Fan air must be forced past the head and fins of a glow engine whose cylinder points forward. Design the cover that does it. Datum: cylinder axis crossing crank axis; x aft, y right, z up.

- Head: 48 mm diameter, x -88 to -66, up to 120 °C. Barrel fins: 46 mm, x -63.4 to -30.
- Air arrives from a duct above, ending at z 29.3: x -90.5 to -60.5, 50 mm wide. It must leave below.
- Exhaust port at x -44.5: the casting is 16 mm wide, z ±21, and runs from y -20 to 23. The muffler's flange, as wide and high and up to 150 °C, sits on its left face and reaches y -27. On the right, the muffler's 5.5 mm screw heads at z ±17 reach y 26. Muffler and screws go on after the cowl and come off before it.
- The glow plug sits on the cylinder axis in a 13 mm well, worked from the front.
- Chassis walls at y ±32.5 have 3.2 mm holes at x -76, z 20.

It goes onto the engine from the front and leaves with it, downward. We need 1,500 a year.

It is a thin hot-air box with many gaps, so I mould it in glass-filled nylon, which stands 120 °C. The box is open below, 64 x 53 x 45 mm, with 1.5 mm walls drafted 0.6 degrees for the pull.

Its sides pass the head with about 1 mm to spare, so little air slips by there. Not all of it goes through the fins, though: above the cylinder axis the rear wall's gap leaves about 360 mm² open round the 46 mm fins, a quarter of the roof's opening. The head and the port's casting both have to pass that gap, but cut to their outline with 0.5 mm to spare it would leave only about 200 mm² open. Change it to that, and measure the head's temperature on a running engine with a trial cowl before the mould is cut. The roof has a 28.5 x 49 mm opening under the duct. The rear wall's gap is 48.2 mm wide at its top and wider below, just enough to slide over the 48 mm head.

Other gaps run up from the open edge, so the mould needs no slides for them:
- 22 mm wide on the left for the exhaust flange, with 3 mm of air round it, as its 150 °C is more than the nylon stands for long
- 8 mm on the right for its screws
- 14 mm in front for the plug wrench

Two bosses stand out to the chassis walls with 2.3 mm pilot holes for tapping screws. They lie across the pull, so each needs a slide.

CAD program (CadQuery, mm):

```python
"""Cylinder cowl. It slides on over the head, and comes out with the engine."""

import math
import cadquery as cq

WIDE = 35
WALL = 2.5
DRAFT = 0.6
SIDES = (-1, 1)  # left, right


def lean(height, draft=DRAFT):
    return abs(height) * math.tan(math.radians(draft))


TAPPING_PILOT = 2.3
PORT_X = -44.5
GLOW_WELL = 13  # takes the glow plug's 8 mm socket wrench
INNER = WIDE - WALL
SHROUD_WALL = 1.5
SHROUD_FRONT = -92
SHROUD_BACK = -59
DUCT_Y = 26.5
COWL_TOP, COWL_FOOT, COWL_REAR, COWL_LIP = 29, -16, -27, 24.5  # about the engine's origin
COWL_SCREW, COWL_BOSS = (-76, 20), 7
COWL_NOTCHES = {-1: (11, 24), 1: (4, 21)}  # half width and top of the gaps for the exhaust flange and for its screws
GLOW_NOTCH = GLOW_WELL / 2 + 0.5  # half width and top of the gap that the glow plug is changed through


def cowl_body(inset=0):
    front, half = SHROUD_FRONT + 0.8, DUCT_Y + 0.2
    height = COWL_TOP - inset - COWL_FOOT
    foot, top = [
        cq.Sketch()
        .rect(COWL_REAR - front - 2 * shrink, 2 * (half - shrink))
        .vertices()
        .fillet(max(2 - shrink, 0.3))
        for shrink in (inset, inset + lean(height))
    ]
    return (
        cq.Workplane("XY")
        .placeSketch(foot, top.moved(cq.Location(cq.Vector(0, 0, height))))
        .loft(ruled=True)
        .translate(((front + COWL_REAR) / 2, 0, COWL_FOOT))
    )


def notch(half, top):
    """A gap that is open at the foot, with round corners at its top."""
    low = COWL_FOOT - 1
    return (
        cq.Sketch()
        .polygon([(-half - 1, low), (half + 1, low), (half, top), (-half, top), (-half - 1, low)])
        .vertices(">Y")
        .fillet(2)
    )


cowl = cowl_body()
for side in SIDES:
    boss = cq.Solid.makeCone(
        6.5 / 2,
        6.5 / 2 - lean(COWL_BOSS),
        COWL_BOSS,
        cq.Vector(COWL_SCREW[0], side * (INNER - COWL_BOSS), COWL_SCREW[1]),
        cq.Vector(0, side, 0),
    )
    cowl = cowl.union(cq.Workplane(obj=boss))

# The inside, and the gaps for the exhaust, its screws, the glow plug's wrench and the barrel.
cowl = cowl.cut(cowl_body(SHROUD_WALL))
for side in SIDES:
    cowl = cowl.cut(
        cq.Workplane("XZ", origin=(PORT_X, side * 20, 0))
        .placeSketch(notch(*COWL_NOTCHES[side]))
        .extrude(-side * 10)
    )
cowl = cowl.cut(
    cq.Workplane("YZ", origin=(SHROUD_FRONT - 1, 0, 0))
    .placeSketch(notch(GLOW_NOTCH, GLOW_NOTCH))
    .extrude(5)
)
cowl = cowl.cut(
    cq.Workplane("YZ", origin=(COWL_REAR - 4, 0, 0))
    .placeSketch(notch(DUCT_Y - 2.4, COWL_LIP))
    .extrude(5)
)

# The opening in the top
x0, x1 = SHROUD_FRONT + 3, SHROUD_BACK - SHROUD_WALL
cowl = cowl.cut(
    cq.Workplane("XY", origin=((x0 + x1) / 2, 0, COWL_TOP - 3))
    .rect(x1 - x0, 2 * (DUCT_Y - 2))
    .extrude(3)
    .edges("|Z")
    .fillet(1)
)

# Where the screws from the frame enter the cowl
for side in SIDES:
    cowl = cowl.cut(
        cq.Workplane("XZ", origin=(COWL_SCREW[0], side * INNER, COWL_SCREW[1]))
        .circle(TAPPING_PILOT / 2)
        .extrude(side * (COWL_BOSS + 3))
    )

result = cowl
```
